At a robot's elbow, a bearing hub ends in an open bore that has to be covered against dust and splashes, and opened now and then to reach the lock nut. From the hub's end face, the bore is 79.96 mm wide, with an 82 mm groove from 2.8 to 5.45 mm deep. The nut, 70 mm across, reaches from 6 mm inside the bore to 5 mm outside, and the shaft in it stands 7 mm proud of the face. The hub is about 128 mm across. The cap should go on and come off by hand or with a lever, without screws. 400 a year.

Without screws, the cap has to snap into the groove, so it needs a springy material that stands water and grease. Acetal does, and at 400 a year it is turned from a slug and finished on the mill, with no mould to pay for.

The cap is 108 mm across and 14 mm high over the face. Its 78 mm cavity is 10 mm deep there, which clears the shaft's end by 3 mm. A spigot enters the bore by 5 mm and passes round the nut with 4 mm to spare.

A full snap bead would be too stiff, so the mill leaves only three barbs, 0.47 mm high. They stand on a lip 1 to 1.5 mm thick. A hidden channel in the cap's face frees this lip over 15 mm. Taken as a plain cantilever, it strains by 1.5 × 1.5 × 0.47 / 15² = 0.5 %. Both flanks of a barb are ramps, so the cap also comes off. It keeps out splashes but has no rubber seal.

The model, in CadQuery:

```python
"""Link cap. Z = 0 is the hub's end face and Z runs into the bore, so the cap's outside points down."""

import math
import cadquery as cq

LEAD_IN = 0.5
CUP_FIT = 0.04
BARB = 0.9


def polar(r, degrees, about=(0, 0)):
    return (about[0] + r * math.cos(math.radians(degrees)), about[1] + r * math.sin(math.radians(degrees)))


LINK_BEARING_OUTSIDE = 80
LINK_SPIGOT = 6

CAP_LIP, CAP_LIP_L, CAP_CHANNEL = 1, 15, 4  # the bead stands on a thin lip that springs inward; the channel round the lip frees it
BARB_ANGLES, BARB_HALF, BARB_H = (45, 165, 285), 8, 2  # it is milled away but for three barbs; half: degrees to the cutter's centre
LINK_CAP_D, LINK_CAP_END, LINK_CAP_FLOOR, LINK_BEAD_D = LINK_BEARING_OUTSIDE - CUP_FIT, LINK_SPIGOT - 1, 10, LINK_BEARING_OUTSIDE + BARB
LINK_CAP_START, LINK_CAP_FLANGE_D = -14, 108
LINK_CAP_BORE = LINK_BEARING_OUTSIDE - 2 * CAP_LIP
LIP_D = LINK_BEAD_D + 0.1
CHANNEL_D, CHANNEL_Z = LIP_D + 2 * CAP_CHANNEL, LINK_CAP_END - CAP_LIP_L

# (diameter, z)
LINK_CAP = [
    (0, LINK_CAP_START),
    (LINK_CAP_FLANGE_D - 2 * LEAD_IN, LINK_CAP_START),
    (LINK_CAP_FLANGE_D, LINK_CAP_START + LEAD_IN),
    (LINK_CAP_FLANGE_D, -LEAD_IN),
    (LINK_CAP_FLANGE_D - 2 * LEAD_IN, 0),
    # channel
    (CHANNEL_D, 0),
    (CHANNEL_D, CHANNEL_Z),
    (LIP_D, CHANNEL_Z),
    (LIP_D, 0),
    # a bead with a ramp each way
    (LINK_CAP_D, 0),
    (LINK_CAP_D, LINK_CAP_END - BARB_H),
    (LINK_BEAD_D, 3.9),
    (LINK_BEAD_D, 4.1),
    (LINK_BEAD_D - 2 * LEAD_IN, LINK_CAP_END),
    # inside
    (LINK_CAP_BORE + 2 * LEAD_IN, LINK_CAP_END),
    (LINK_CAP_BORE, LINK_CAP_END - LEAD_IN),
    (LINK_CAP_BORE, -LINK_CAP_FLOOR),
    (0, -LINK_CAP_FLOOR),
]

cap = (
    cq.Workplane("XZ")
    .polyline([(d / 2, z) for d, z in LINK_CAP])
    .close()
    .revolve(360, (0, 0, 0), (0, 1, 0))
)

# gaps between the barbs
middle = (LINK_CAP_BORE + LIP_D) / 4
half_width = CAP_CHANNEL / 2
for angle in BARB_ANGLES:
    first, last = angle + BARB_HALF, angle + 360 / len(BARB_ANGLES) - BARB_HALF
    centre = (first + last) / 2
    gap = (
        cq.Workplane("XY", origin=(0, 0, LINK_CAP_END - BARB_H))
        .moveTo(*polar(middle + half_width, first))
        .threePointArc(polar(middle + half_width, centre), polar(middle + half_width, last))
        .threePointArc(polar(half_width, last + 90, polar(middle, last)), polar(middle - half_width, last))
        .threePointArc(polar(middle - half_width, centre), polar(middle - half_width, first))
        .threePointArc(polar(half_width, first - 90, polar(middle, first)), polar(middle + half_width, first))
        .close()
        .extrude(BARB_H)
    )
    cap = cap.cut(gap)

result = cap
```
